Design the beam that ties a small rover's front wheels to its chassis. One is needed a year.

The datum is the beam's middle, at axle height:
- Upright kingpin brackets, 30 mm wide, close its ends at 140 mm each side.
- A 30 mm square chassis tube meets the middle of its back, rising rearward at 12°.
- Two 19 mm struts stand on top, 104 mm each side and 3 mm behind the centreline.
- A 5 mm lug for the steering actuator stands out from the front face, 60 to 102 mm right of the middle. Its pin is 78 mm ahead.
- A 76 mm wide plate lies flat against the underside at the middle.

Each wheel, 220 mm from the middle, pushes up with 570 N in a jolt. The actuator pushes along the beam with up to 700 N at its pin. Stones and rain reach every face.

Five neighbours want flat faces on all sides, which points to square tube. I take S235, 30 × 30 × 2, sawn to 280 mm, so that its ends meet the kingpin brackets squarely and its height suits both the brackets and the chassis tube.

The worst section is beside the chassis tube, 15 mm from the middle. If the struts carry nothing, a wheel gives 570 N × 205 mm = 117 N m, about 60 MPa. The actuator adds 700 N × 78 mm = 55 N m in the level plane, another 28 MPa. With the thrust itself the sum is about 90 MPa, against a yield of 235.

Everything is welded on, so the beam needs no bolt holes. One 4 mm hole in the underside, 70 mm from the middle, lets welding gas out and water drain once the brackets have closed the ends.

CAD program (CadQuery, mm):

```python
"""Front beam."""

import cadquery as cq

VENT = 4  # one vent and drain under each closed tube
LOW_TUBE = (30, 30, 2, 3)
BEAM_L = 280

BEAM_HOLES = [(-BEAM_L / 4, VENT)]
section = LOW_TUBE
length = BEAM_L
holes = BEAM_HOLES

width, height, wall, corner = section
outer = cq.Workplane("XY").box(length, width, height).edges("|X").fillet(corner)
inner = (
    cq.Workplane("XY")
    .box(length, width - 2 * wall, height - 2 * wall)
    .edges("|X")
    .fillet(corner - wall)
)
vents = (
    cq.Workplane("XY", origin=(0, 0, -height / 2))
    .pushPoints([(x, 0) for x, d in holes])
    .circle(VENT / 2)
    .extrude(wall)
)

result = outer.cut(inner).cut(vents)
```
